The user bends tube by pulling this lever, which extends a forged steel arm on a portable pipe bender.

Datum: the arm's collar face, where the handle butts.
- A spigot stands out 60 mm, plus a blunt 3 mm cone at its tip. It is 19.15 mm in diameter, with a 1 mm root radius. The collar behind it is 22 mm across.
- The spigot has notches above and below, centred 13 and 39 mm from the datum. Each is a cylindrical hollow of 11 mm radius, cut to 6.5 mm from the spigot's axis.
- The joint must be permanent and must neither pull off nor turn.
- A rubber grip, 104 mm long with a 4 mm closed end and a bore for 25 mm tube, is centred 422 mm out.
- The hand pulls with 250 N in the plane of swing, square to the notches' depth.
- Building-site use; 5,000 a year.

The 25 mm grip bore and the 19.15 mm spigot point to stock tube: 25 x 3 mm S355, sawn to 422 + 52 − 4 = 470 mm.

Its 19 mm bore is reamed to 19.2 mm for 66 mm, so the spigot enters with 0.05 mm of play and does not bottom. A 1 mm chamfer at the mouth clears the spigot's root radius, and the end can seat on the collar.

The tube is crimped into the notches, with two dents above and two below. Each is 3 mm deep and pressed to an 8 mm radius; with the 3 mm wall, that matches the 11 mm hollows. The dents lock the handle against both pull and twist, without a weld beside heat-treated steel.

Just past the spigot the moment is 250 N x 362 mm = 90 N m. The reamed section there sees 90 MPa, far below the 355 MPa yield.

The part in FreeCAD (millimetres):

```python
"""Moving handle."""

import FreeCAD as App
import Part
from FreeCAD import Vector

HANDLE_D = 25
MOVING_L = 470
HANDLE_WALL = 3
MOUTH_D = 19.2
MOUTH_L = 66
LEAD_IN = 1
DENTS = (13, 39)
DENT_R = 8
DENT_DEPTH = 3


def along_x(shape):
    """Turn a shape from Z to X, with its seam on +Y, clear of the dents."""
    return shape.rotated(Vector(0, 0, 0), Vector(1, 1, 1), 120)


def dents(radius):
    """The crimp's punches, two above and two below a handle that runs along X."""
    z = HANDLE_D / 2 - DENT_DEPTH + DENT_R
    return [
        Part.makeCylinder(radius, 2 * HANDLE_D, Vector(x, side * z, -HANDLE_D)).rotated(
            Vector(0, 0, 0), Vector(1, 0, 0), 90
        )
        for x in DENTS
        for side in (1, -1)
    ]


bore = Part.makeCylinder(HANDLE_D / 2 - HANDLE_WALL, MOVING_L).multiFuse(
    [
        Part.makeCylinder(MOUTH_D / 2, MOUTH_L),  # reamed for the spigot
        Part.makeCone(MOUTH_D / 2 + LEAD_IN, MOUTH_D / 2, LEAD_IN),  # clears the spigot's root
    ]
)
bore = along_x(bore.removeSplitter()).cut(dents(DENT_R + HANDLE_WALL))

handle = along_x(Part.makeCylinder(HANDLE_D / 2, MOVING_L)).cut(dents(DENT_R))
dent_edges = [edge for edge in handle.Edges if 1 < edge.CenterOfMass.x < MOUTH_L]
handle = handle.makeFillet(2, dent_edges).cut(bore)

result = handle
Part.show(result)
```
